- Holds 10 litres of crop spray under a drone and carries 4 kg of battery packs on its roof. Landings reach 3 g.
- Datum: the ground under the craft's centre; x right as seen from the front, y aft, z up, in mm.
- Four brackets carry it at (±136, ±60, 250), M6 from below.
- Pack tray, x ±84, y -126 to 70: underside at z 300, M4 at (±64, -106) and (±64, 50). Straps 2 thick pass under it.
- Pump plate: top at z 196, M4 at (±40, -10) and (±40, 60).
- Filler cap's strap: M4 at (0, -270, 288).
- Separate filler neck: 93 pilot, 110 flange, seated 22.5 below (0, -208, 324) on an axis leaning 10° forward.
- Separate drain neck: 29 pilot, 46 flange, facing down at (0, -88, 160.5).
- Legs, 20 across, pass (±172, ±60, 250), splayed 19°.
- Read from behind: 6 to 9 litres; usual limit 7.
- 3,000 a year.

Pesticide and fertiliser point to polyethylene. The shape is deep, with a recessed roof and a low sump, and 3,000 a year won't pay for a costly tool, so I mould it rotationally with a 3 mm wall, parted at its widest line. The skin is blended and dents have rounds of 3 to 5 mm, as powder fills sharp corners badly.

The floor falls to a sump at the drain, except in the hollows over the two rear pump pads. These lie 9 mm deeper and keep about 5 ml each, so the tank must be rinsed before a change of spray. A well in the roof takes the packs' tray; its floor is at z 297, and four pads rise to 300, which leaves 3 mm for the straps. Dents in the flanks bring the bracket seats in between the legs.

The mould holds no metal inserts, so every screw gets a blind tapered pocket, 12 mm deep, for a plug welded in later. The pocket for the cap's strap leans 10° with the neck but tapers only 3° a side, which leaves it 1.5 mm undercut as the mould opens. Its pin must therefore be loose, and be drawn out along its own axis first. Landings press on the brackets, not the plugs. Two roof pockets are spare. Flat lands for both necks are cut open after moulding. Beads on the back mark the litres, with a long one at 7.

The part in build123d (millimetres):

```python
"""Tank."""

import math
from functools import cache
from itertools import pairwise
from build123d import *

X, Y, Z = Vector(1, 0, 0), Vector(0, 1, 0), Vector(0, 0, 1)
CUT, ASIDE = Mode.SUBTRACT, Mode.PRIVATE


def slope(degrees):
    return math.tan(math.radians(degrees))


def hole(at, along, d, depth, **more):
    """A hole that is drilled in a jig, reamed where it has ream, and tapped where it has tap and tap_depth."""
    return dict(at=list(at), along=list(along), d=d, depth=depth, **more)


ARM_Z = 470
BELLY_Z = -45
LEG_X = 112
LEG_Y = 60
SPLAY = 19
TANK_WALL, DENT_ROUND = 3, 5
TANK_RINGS = [
    [(6, -122, 162), (16, -120, 162), (23, -116, 162), (29, -110, 162), (33, -103, 162), (35, -95, 162), (35, -86, 162), (34, -76, 162), (26, -66, 162), (12, -63, 162)],
    [(14, -144, 162), (36, -142, 162), (48, -139, 162), (58, -134, 162), (68, -126, 162), (74, -110, 162), (74, -86, 162), (73, -68, 162), (62, -56, 162), (40, -54, 162)],
    [(15, -186, 186), (40, -181, 186), (56, -174, 186), (68, -167, 186), (96, -152, 187), (104, -124, 188), (102, -80, 190), (100, -48, 197), (84, -38, 204), (52, -36, 205)],
    [(17, -230, 215), (45, -221, 214), (62, -208, 213), (76, -198, 212), (120, -172, 210), (135, -134, 208), (128, -76, 205), (126, 80, 205), (120, 126, 206), (88, 154, 206)],
    [(20, -275, 257), (52, -264, 256), (71, -246, 255), (83, -227, 254), (146, -189, 250), (164, -140, 248), (153, -84, 246), (153, 84, 241), (152, 134, 240), (116, 180, 238)],
    [(20, -284, 275), (53, -270, 276), (72, -249, 276), (82, -226, 277), (145, -189, 278), (162, -140, 278), (151, -84, 274), (151, 84, 271), (150, 134, 270), (116, 180, 270)],
    [(19, -281, 286), (51, -266, 289), (69, -241, 293), (75, -206, 299), (78, -152, 310), (130, -141, 310), (134, -84, 310), (134, 84, 310), (132, 136, 310), (108, 173, 310)],
    [(12, -240, 293), (28, -232, 294), (38, -216, 297), (47, -188, 302), (56, -146, 310), (90, -122, 310), (98, -76, 310), (98, 76, 310), (96, 116, 310), (76, 144, 310)],
    [(3, -124, 312), (8, -123, 312), (13, -121, 312), (18, -118, 312), (23, -112, 312), (28, -100, 312), (30, -70, 312), (30, 50, 312), (28, 76, 312), (18, 90, 312)],
]
LEVELS, FILL_LITRES = {6: 257.5, 7: 265.5, 8: 274, 9: 282.5}, 7  # litres and their heights; the fill for 25 kg at take-off
NECK_LEAN = 10
NECK = Location((0, -208, 324), (NECK_LEAN, 0, 0))
NECK_D = 98
NECK_H = 25
NECK_L = 22.5
NECK_FLANGE = 6
PILOT_STEP = 2.5
TETHER_Y = -67
DRAIN, DRAIN_D = Location((0, -88, 138)), 34
DRAIN_NECK = DRAIN * Rot(180, 0, 0)
DECK_TOP = 308.5
WELL_Z = 297
TRAY_Z = 300
TRAY_HALF = 84
TRAY_FRONT = -126
TRAY_SCREWS = [(x, y) for x in (-64, 64) for y in (-106, 50)]
SPARE_INSERTS = [(-46, -146), (46, -146)]
TANK_SEAT_X = 136
TANK_SEAT_Z = 250
PUMP_SEAT_Z, PUMP_SCREWS = 196, [(x, y) for x in (-40, 40) for y in (-10, 60)]
PLUG_D, PLUG_L, PLUG_TAPER = {4: 10, 6: 12}, 12, 3  # the tank's spin-weld inserts, by their thread


def point(place, x=0, y=0, z=0):
    return [round(v, 4) for v in (place * Pos(x, y, z)).position]


def heading(place, way):
    return [round(v, 6) for v in (place * Pos(way)).position - place.position]


NECKS = [(NECK, NECK_D), (DRAIN_NECK, DRAIN_D)]
TANK_HOLES = [hole(point(neck, z=-NECK_L), heading(neck, -Z), d - 2 * PILOT_STEP, 8) for neck, d in NECKS]


def turned(profile, at=(0, 0, 0), along=Z, mode=Mode.ADD):
    """Revolves (radius, height) corners about an axis."""
    frame = Plane(tuple(at), z_dir=tuple(along))
    with BuildSketch(Plane(frame.origin, x_dir=frame.x_dir, z_dir=-frame.y_dir)) as section:
        Polygon(*profile, align=None)
    return revolve(section.sketch, Axis(frame.origin, frame.z_dir), mode=mode)


def peg(d, start, end, at=(0, 0, 0), along=Z, draft=0, mode=Mode.ADD):
    """A round of diameter d at start, which narrows toward end by the draft."""
    return turned([(0, start), (d / 2, start), (d / 2 - abs(end - start) * slope(draft), end), (0, end)], at, along, mode)


def inset(corners, by):
    """An anticlockwise outline, moved inward."""
    moved = []
    for a, b, c in zip(corners[-1:] + corners[:-1], corners, corners[1:] + corners[:1]):
        n, m = (Z.cross(Vector(q) - Vector(p)).normalized() for p, q in ((a, b), (b, c)))
        moved.append(tuple(Vector(b) + (n + m) * (by / (1 + n.dot(m))))[:2])
    return moved


def outline(corners, radius=0, plane=Plane.XY):
    with BuildSketch(plane) as sketch:
        Polygon(*corners, align=None)
        if radius:
            fillet(sketch.vertices(), radius)
    return sketch.sketch


def box(x0, x1, y0, y1):
    return [(x0, y0), (x1, y0), (x1, y1), (x0, y1)]


def stack(corners, levels, radius=0, plane=Plane.XY, mode=Mode.ADD):
    """Lofts an outline through (height, inset) levels."""
    return loft([outline(inset(corners, by), radius, plane.offset(z)) for z, by in levels], ruled=True, mode=mode)


def pad(corners, start, end, radius=0, draft=0, plane=Plane.XY, mode=Mode.ADD):
    """Extrudes an outline from start to end, narrowing by the draft."""
    if draft:
        return stack(corners, [(start, 0), (end, abs(end - start) * slope(draft))], radius, plane, mode)
    return extrude(outline(corners, radius, plane.offset(start)), end - start, dir=plane.z_dir, mode=mode)


def pegs(d, start, end, spots, draft=0, mode=Mode.ADD):
    """Like rounds along z, at several places."""
    one = peg(d, start, end, draft=draft, mode=ASIDE)
    add([Pos(x, y) * one for x, y in spots], mode=mode)


def drill(holes):
    tools = []
    for h in holes:
        r, depth = h.get("ream", h["d"]) / 2, h["depth"]
        mouth = [(h["tap"] / 2, -0.5), (h["tap"] / 2, h["tap_depth"]), (r, h["tap_depth"])] if "tap" in h else [(r, -0.5)]
        tools.append(turned([(0, -0.5), *mouth, (r, depth), (0, depth + r / slope(59))], h["at"], h["along"], ASIDE))
    if tools:
        add(tools, mode=CUT)


def legs():
    """Side, station and frame of each leg: z runs up the leg and x outward."""
    return [(side, y, Pos(side * LEG_X, y, ARM_Z + BELLY_Z) * Rot(0, 0, 90 - 90 * side) * Rot(0, -SPLAY, 0))
            for side in (1, -1) for y in (-LEG_Y, LEG_Y)]


def blends(corners, closed):
    """For each corner of a line: where its blend starts, the corner, and where the blend ends. They meet in the middle of each side."""
    corners = [corners[-1], *corners, corners[0]] if closed else [corners[0] * 2 - corners[1], *corners[1:-1], corners[-1] * 2 - corners[-2]]
    return [((a + b) / 2, b, (b + c) / 2) for a, b, c in zip(corners, corners[1:], corners[2:])]


def tank_rings(wall):
    """The corners of the whole rings, a wall further in."""
    rings = [[Vector(corner) for corner in half] + [Vector(-x, y, z) for x, y, z in reversed(half)] for half in TANK_RINGS]
    facets = [[(high[n] - low[n - 1]).cross(high[n - 1] - low[n]).normalized() for n in range(len(low))] for low, high in pairwise(rings)]

    def inward(k, n):
        near = [band[m % len(band)] for band in facets[max(k - 1, 0):k + 1] for m in (n, n + 1)]
        out = {0: -Z, len(facets): Z}.get(k, sum(near, Vector()) / len(near))
        return out * (-wall / out.dot(out))
    return [[corner + inward(k, n) for n, corner in enumerate(corners)] for k, corners in enumerate(rings)]


def tank_skin(wall):
    """A smooth skin over the rings, one curved patch to a corner, between a flat sump and a flat top."""
    rings = [blends(corners, True) for corners in tank_rings(wall)]
    patches = [Face.make_bezier_surface(poles) for strip in zip(*rings) for poles in zip(*(blends(line, False) for line in zip(*strip)))]
    return Solid(Shell(patches + [Face(Wire([Edge.make_bezier(*blend) for blend in rings[k]])) for k in (0, -1)]))


def recess(corners, floor, rise, draft, radius, wall):
    """A dent in the tank with a rounded floor, grown by the wall."""
    with BuildPart() as dent:
        pad(inset(corners, -wall * slope(45 - draft / 2)), floor - math.copysign(wall, rise), floor + rise, radius + wall, -draft)
        fillet(dent.edges().group_by(Axis.Z)[0 if rise > 0 else -1], 3 + wall)
    return dent.part


def tank_inserts():
    """Thread and place of each blind insert; z points out. They are spin-welded in, as the shop's rotational moulds hold none"""
    under = Rot(180, 0, 0)
    return ([(4, Pos(x, y, TRAY_Z)) for x, y in TRAY_SCREWS] + [(4, Pos(x, y, DECK_TOP)) for x, y in SPARE_INSERTS]
            + [(4, NECK * Pos(0, TETHER_Y, -NECK_H))] + [(4, Pos(x, y, PUMP_SEAT_Z) * under) for x, y in PUMP_SCREWS]
            + [(6, Pos(side * TANK_SEAT_X, y, TANK_SEAT_Z) * under) for side, y, _ in legs()])


@cache
def insert_room(thread, wall=0):
    """The tapered pocket for an insert, which is welded all over its cone. With a wall, the skin over it, which thickens toward its foot."""
    taper = 2 * PLUG_TAPER if wall else PLUG_TAPER
    with BuildPart() as room:
        peg(PLUG_D[thread] + 2 * (wall - PLUG_L * slope(PLUG_TAPER) - wall * slope(taper)), -PLUG_L - wall, 1, draft=-taper)
        if wall:
            fillet(room.edges().sort_by(Axis.Z)[0], wall)
    return room.part


def level_marks(skin):
    """Beads on the tank's back, one for each litre, and a long one for the fill"""
    for litres, z in LEVELS.items():
        half = 30 if litres == FILL_LITRES else 10
        back = max(at.Y for at, _ in skin.find_intersection_points(Axis((half, 0, z), Y)))
        yield peg(2, -half, half, (0, back - 0.3, z), X, mode=ASIDE)


@cache
def tank_form(wall):
    """The tank's outside, or with a wall the room in it."""
    skin, bend = tank_skin(wall), wall * slope(22.5)
    well = recess(box(-TRAY_HALF - 3, TRAY_HALF + 3, TRAY_FRONT - 3, 220), WELL_Z, 33, 12, 10, wall)
    seat = recess(box(-24, 24, -17, 17), TANK_SEAT_Z, -55, 5, 6, wall)
    with BuildPart() as form:
        add(skin)
        add([well] + [Pos(side * (TANK_SEAT_X + 11), y) * seat for side, y, _ in legs()], mode=CUT)
        fillet(form.edges(Select.NEW), DENT_ROUND - wall)
        pegs(2 * (12 - bend), TRAY_Z - wall, WELL_Z - wall - 1, TRAY_SCREWS, -45)
        pegs(2 * (12 - bend), PUMP_SEAT_Z + wall, PUMP_SEAT_Z + wall + 12, PUMP_SCREWS, -45)
        for neck, d in NECKS:  # the lands that the necks are welded to
            r, z = d / 2 + NECK_FLANGE + 1 - bend, -NECK_L - wall
            turned([(0, z), (r, z), (r + 5, z - 5), (0, z - 9)], point(neck), heading(neck, Z))
        add([place * insert_room(thread, wall) for thread, place in tank_inserts()], mode=CUT)
        if not wall:
            add(list(level_marks(skin)))
    return form.part


@cache
def make_tank():  # rotationally moulded, as the shop blows an even parison, which leaves the corners too thin
    with BuildPart() as tank:
        add(tank_form(0))
        add(tank_form(TANK_WALL), mode=CUT)
        drill(TANK_HOLES)
    return tank.part


result = make_tank()
```
